- Covers the opening in a motor's flat top where the power lead plugs in, and holds that lead against pull, push and twist.
- Datum: the flat, midway between two M3 threads 26.6 mm apart across the motor. Forward is toward the shaft end.
- Opening: 9.5 to 18 mm behind the datum, 13 mm to one side and 6 mm to the other. At 18 mm two housings meet, and that joint must be covered too.
- Lead: 6.5 mm across, leaving forward with its axis 6.5 mm up. A hexagonal sleeve is crimped on it, 7.6 mm across flats, flats to the sides, from 0.8 to 5.8 mm forward.
- Wiring rises to 9 mm and is connected before the part goes on. On the 6 mm side an earth lug, screwed to the flat about 10 mm behind the datum, reaches 16 mm from the middle and must be covered.
- The metal at the M3 threads is at least 4.4 mm thick; no screw may pass through it.
- A 1.5 mm rubber frame, 2 mm wide round the opening, works at 1.2 mm; its grommet surrounds the lead. From 6 mm behind the datum forward the frame is closed to a sheet, with a 6.6 mm hole round each screw.
- Height limit 20 mm. IP54. 30,000 a year.

The wiring is finished first, so the part must come straight down over it. All that takes wiring opens toward the housing, also the 8.8 mm slot for lead and grommet. The same shape leaves the mould without slides, in flame-retardant PBT-GF30.

Under the roof hangs a cradle. Its side walls hold the sleeve's flats against twist, and its end walls hold it against pull and push. The walls' draft opens the cradle downward, so the play at each end is 0.07 mm at the sleeve's upper corner and 0.14 mm at 4.1 mm up, the lowest place where the end walls overlap the sleeve; below that it faces the lead's open slot.

The sleeve also sets the height: its upper corner lies at 6.5 + 4.4 = 10.9 mm, just under a ceiling at 11. With a 2 mm roof that makes 13 mm.

The rear edge is 20.5 mm behind the datum. There the rubber frame lies wholly beyond the housings' joint.

The screw heads sit in wells, 6.1 mm up. A 10 mm screw then enters the housing by 3.9 mm and stops 0.5 mm short of going through. Round each screw a stub stands on the metal, so tightening cannot crush the rubber below 1.2 mm.

The model, in build123d:

```python
"""Power outlet. The origin lies on the housing between its screws; two stubs reach through the seal. It is set down over the finished wiring."""

import functools
from math import radians, tan
from build123d import *

M3_CLEAR = 3.4
SEAL_T, SEAL_GAP = 1.5, 1.2  # flat seals, free and squeezed
STUB_D = 6.6
LEAD_D = 6.5
POWER_FRONT = 12
POWER_BACK = 20.5
POWER_W = 37
POWER_H = 13
POWER_SKIRT, POWER_TOP_W, POWER_TOP_BACK, POWER_LEAD_H = 2.6, 30, 12.5, 6.5
POWER_SCREWS, POWER_WELL_D, POWER_WELL_AT, OUTLET_WALL = 26.6, 6.6, 6.1, 2
GROMMET_SLOT = 8.8
SHUT_OFF = 3
FERRULE_AF = 7.6
FERRULE_L = 5
FERRULE_AT = 0.8
FERRULE_PLAY = 0.1
GRIP_RIB_T = 1.5


def slope(length, angle):
    return length * tan(radians(angle))


def drafted(sketch, depth, angle):
    """A level sketch drawn up by depth, or down if that is negative, narrowing by the draft angle."""
    level, solids = sketch.bounding_box().min.Z, []
    for face in sketch.faces():
        with BuildPart() as prism:
            extrude(face, amount=depth, dir=(0, 0, 1))
            draft(prism.faces().filter_by(Plane.XY, reverse=True), Plane.XY.offset(level), angle if depth > 0 else -angle)
        solids.append(prism.solid())
    return Part(solids)


def discs(z, places, diameter):
    with BuildSketch(Plane.XY.offset(z)) as pattern:
        with Locations(*places):
            Circle(diameter / 2)
    return pattern.sketch


POWER_SCREW_PLACES = [(0, POWER_SCREWS / 2), (0, -POWER_SCREWS / 2)]


def power_body(wall=0):
    """The power outlet's shape, or with a wall the room under it."""
    levels = [(SEAL_GAP, 0, POWER_BACK, POWER_W), (POWER_SKIRT - 0.4 * wall, 0.05, POWER_BACK - 0.05, POWER_W - 0.1), (POWER_H - wall, 0.3, POWER_TOP_BACK + 0.5 * wall, POWER_TOP_W + 0.5 * wall)]
    with BuildPart() as shape:
        for z, lean, back, width in levels:
            with BuildSketch(Plane.XY.offset(z)):
                with Locations(((POWER_FRONT - lean - back) / 2, 0)):
                    RectangleRounded(POWER_FRONT - lean + back - 2 * wall, width - 2 * wall, 0.8)
        loft(ruled=True)
    return shape.part


def power_wells(z, diameter):
    with BuildSketch(Plane.XY.offset(z)) as wells:
        for x, y in POWER_SCREW_PLACES:
            SlotCenterPoint((x, 1.5 * y), (x, y), diameter)
    return wells.sketch


def lead_slot(x, width):
    """A slot round the lead, open toward the housing, to draw along x."""
    with BuildSketch(Plane.YZ.offset(x)) as slot:
        with BuildLine():
            flare = width / 2 + slope(POWER_LEAD_H, SHUT_OFF)
            Polyline((-width / 2, POWER_LEAD_H), (-flare, 0), (flare, 0), (width / 2, POWER_LEAD_H))
            ThreePointArc((width / 2, POWER_LEAD_H), (0, POWER_LEAD_H + width / 2), (-width / 2, POWER_LEAD_H))
        make_face()
    return slot.sketch


CRADLE_FROM, CRADLE_TO = FERRULE_AT - FERRULE_PLAY - GRIP_RIB_T, FERRULE_AT + FERRULE_L + FERRULE_PLAY + GRIP_RIB_T


@functools.cache
def power_room():
    """Inside the outlet: bosses under the screws, and a cradle that holds the lead's ferrule against pull, push and twist"""
    depth = SEAL_T + 0.5 - POWER_H
    with BuildPart() as cradle:
        with BuildSketch(Plane.XY.offset(POWER_H), mode=Mode.PRIVATE) as walls:
            with Locations((CRADLE_FROM, 0)):
                Rectangle(CRADLE_TO - CRADLE_FROM, FERRULE_AF + 2 * GRIP_RIB_T + 0.2, align=(Align.MIN, Align.CENTER))
                Rectangle(GRIP_RIB_T, POWER_SCREWS - POWER_WELL_D, align=(Align.MIN, Align.CENTER))
            with Locations((FERRULE_AT + FERRULE_L / 2, 0)):
                Rectangle(FERRULE_L + FERRULE_PLAY, FERRULE_AF, mode=Mode.SUBTRACT)
        add(drafted(walls.sketch, depth, 0.6))
        extrude(lead_slot(CRADLE_FROM, LEAD_D), amount=CRADLE_TO - CRADLE_FROM, dir=(1, 0, 0), mode=Mode.SUBTRACT)
    with BuildPart() as room:
        add(power_body(OUTLET_WALL))
        fillet(room.faces().sort_by(Axis.Z)[-1].edges(), 0.6)
        add(drafted(power_wells(POWER_H, POWER_WELL_D + 3.8), -POWER_H, 1), mode=Mode.SUBTRACT)
        add(cradle.part, mode=Mode.SUBTRACT)
        extrude(lead_slot(POWER_FRONT, GROMMET_SLOT), amount=OUTLET_WALL + 1, dir=(-1, 0, 0))
    return room.part


with BuildPart() as outlet:
    add(power_body())
    add(power_room(), mode=Mode.SUBTRACT)
    add(drafted(discs(SEAL_GAP, POWER_SCREW_PLACES, STUB_D), -SEAL_GAP, 3))
    add(drafted(power_wells(POWER_H, POWER_WELL_D), POWER_WELL_AT - POWER_H, 1), mode=Mode.SUBTRACT)
    add(drafted(discs(0, POWER_SCREW_PLACES, M3_CLEAR + 0.15), POWER_WELL_AT, 0.75), mode=Mode.SUBTRACT)

result = outlet.part
```
